- Job: a disc that rolls on the inside of a rubber track and carries a tracked robot base. Three share each axle.
- Datum: the middle of the rim. A 6203 bearing (17 x 40 x 12) is centred there and must stay put in both directions.
- Rolling diameter 130. The middle disc runs between two rows of rubber lugs with 29 mm between them, and between fixed beams 26 mm apart. The outer two run outside the rows, with lugs only at their back, 14.5 mm from the datum.
- A dust cap bears on the hub's front, 11 mm from the datum. It has a centring bore of 74.4, 1.5 deep, and three 4.8 tapping screws on a 64 circle that reach 13 mm in.
- Load: up to 4.1 kN on one disc, as a knock.
- Water, mud, stones.
- 4,800 a year.

At 4,800 a year a mould pays, and glass-filled nylon doesn't rust. Mouldings want even walls, so the disc isn't solid. Its 4 mm web lies at the front and at the back by turns, in six sectors joined by 3 mm ribs. The rim is 18 wide, which leaves 5.5 mm to each row of lugs beside it, and 1 degree of draft crowns it.

The hub is 74 across for the cap, with three screw bosses. Thin ribs behind its face lead a knock from the spokes to the bearing.

Nylon swells as it takes up moisture, so the bearing seat is bored afterwards, to 39.8, for a press fit. A shoulder of 35 holds the bearing at the back and a circlip groove at the front. At 4.1 kN the seat's pressure is 4,100 / (40 x 12) = 8.5 MPa.

CAD program (CadQuery, mm):

```python
"""Road wheel. Its web lies at the front and at the back by turns, so that all walls are alike."""

import math
import cadquery as cq

CHAMFER = 1
WHEEL_D = 130
DISC_W = 18
DISC_WALL, HUB_WALL, RIB_W, DRAFT, MOULD_R = 4, 3.2, 3, 1, 1
HUB_D, HUB_FACE = 74, 11
HUB_RIBS, HUB_RIB_W = 6, 2  # they carry a knock from the spokes to the bearing
CAP_SCREWS, CAP_CIRCLE = 3, 64
CAP_SCREW_L = 16
CAP_PILOT = 4
CAP_BOSS_D = 9.6
WHEEL_BEARING = (17, 40, 12, 24.4)  # 6203: bore, outside, width, inner ring
WHEEL_SEAT, WHEEL_SHOULDER = 39.8, 35  # a press fit, bored once the nylon has taken up its moisture
CLIP_GROOVE_W = 1.85
CLIP_GROOVE_DEPTH = 1.25


def on_circle(d, count, start=0):
    """Places on a circle, each turned to face outward."""
    return [cq.Location((0, 0, 0), (0, 0, 1), start + 360 * i / count) * cq.Location((d / 2, 0, 0)) for i in range(count)]


def lean(height):
    """What the draft takes off a moulded wall over that height."""
    return height * math.tan(math.radians(DRAFT))


def turned(profile):
    """A solid of revolution about Z, from (radius, z) points."""
    return cq.Workplane("XZ").polyline(profile).close().revolve(360, (0, 0, 0), (0, 1, 0))


def sector(inner, outer, span, inset):
    """A ring sector about +X whose straight sides are drawn in by inset."""

    def corner(r):
        a = math.radians(span / 2) - math.asin(inset / r)
        return r * math.cos(a), r * math.sin(a)

    (xi, yi), (xo, yo) = corner(inner), corner(outer)
    return (
        cq.Sketch()
        .segment((xi, -yi), (xo, -yo))
        .arc((xo, -yo), (outer, 0), (xo, yo))
        .segment((xo, yo), (xi, yi))
        .arc((xi, yi), (inner, 0), (xi, -yi))
        .assemble()
        .vertices()
        .fillet(1.5)
    )


def hub_pockets():
    """The ribbed pockets cored out of a disc's hub from the back."""
    back = -DISC_W / 2
    inner = WHEEL_BEARING[1] / 2 + HUB_WALL
    rib_l = HUB_D - WHEEL_BEARING[1]
    outline = (
        cq.Sketch()
        .circle(HUB_D / 2 - HUB_WALL)
        .circle(inner, mode="s")
        .push(on_circle(CAP_CIRCLE, CAP_SCREWS))
        .circle(CAP_BOSS_D / 2, mode="s")
        .rect(rib_l, HUB_RIB_W, mode="s")
        .reset()
        .push(on_circle(CAP_CIRCLE, HUB_RIBS, 180 / HUB_RIBS))
        .rect(rib_l, HUB_RIB_W, mode="s")
        .reset()
        .vertices()
        .filter(lambda v: abs(math.hypot(v.X, v.Y) - inner) < 0.01)
        .fillet(1)
        .reset()
    )
    return (
        cq.Workplane("XY", origin=(0, 0, back))
        .placeSketch(outline)
        .extrude(HUB_FACE - HUB_WALL - back, taper=DRAFT)
    )


def screw_holes():
    """The tapered pilot holes of the cap screws."""
    length = CAP_SCREW_L + 1
    pilot = cq.Solid.makeCone(CAP_PILOT / 2 - 0.15, CAP_PILOT / 2, length)
    return (
        cq.Workplane("XY", origin=(0, 0, HUB_FACE - length))
        .polarArray(CAP_CIRCLE / 2, 0, 360, CAP_SCREWS)
        .eachpoint(lambda loc: pilot.moved(loc))
    )


def bearing_seat():
    """The bore as finished: shoulder, 6203 seat, DIN 472 groove and lead-in."""
    back = -DISC_W / 2
    seat, bearing = WHEEL_SEAT / 2, WHEEL_BEARING[2] / 2
    groove = WHEEL_BEARING[1] / 2 + CLIP_GROOVE_DEPTH
    return [(0, back), (WHEEL_SHOULDER / 2 + lean(-bearing - back), back), (WHEEL_SHOULDER / 2, -bearing),
            (seat, -bearing), (seat, bearing), (groove, bearing), (groove, bearing + CLIP_GROOVE_W),
            (seat, bearing + CLIP_GROOVE_W), (seat, HUB_FACE - CHAMFER), (seat + CHAMFER, HUB_FACE), (0, HUB_FACE)]


def tread(d):
    """A disc's rim from back to front, crowned by its draft."""
    r, half = d / 2, DISC_W / 2
    edge = r - lean(half - 1)
    return [(edge - 1, -half), (edge, 1 - half), (r, 0), (edge, half - 1), (edge - 1, half)]


def pocket(outline, z, depth):
    """What a drafted core with a rounded end takes out, from z upward (downward, if depth is negative)."""
    return (
        cq.Workplane("XY", origin=(0, 0, z))
        .placeSketch(outline)
        .extrude(depth, taper=DRAFT)
        .faces(">Z" if depth > 0 else "<Z")
        .edges()
        .fillet(MOULD_R)
    )


half, hub, rim = DISC_W / 2, HUB_D / 2, WHEEL_D / 2 - DISC_WALL
face, span = half - 1, 180 / CAP_SCREWS
depth = face + half - DISC_WALL

wheel = turned([(0, -half), *tread(WHEEL_D), (rim, half), (rim - 0.5, face), (hub + lean(HUB_FACE - face), face), (hub, HUB_FACE), (0, HUB_FACE)])

front_pocket = pocket(sector(hub + 0.3, rim - 0.7, span, RIB_W / 2), face, -depth)
back_pocket = pocket(sector(hub, rim, span, RIB_W / 2), -half, depth)
for i in range(CAP_SCREWS):
    wheel = wheel.cut(front_pocket.rotate((0, 0, 0), (0, 0, 1), 2 * i * span))
    wheel = wheel.cut(back_pocket.rotate((0, 0, 0), (0, 0, 1), (2 * i + 1) * span))

result = wheel.cut(turned(bearing_seat())).cut(hub_pockets()).cut(screw_holes())
```
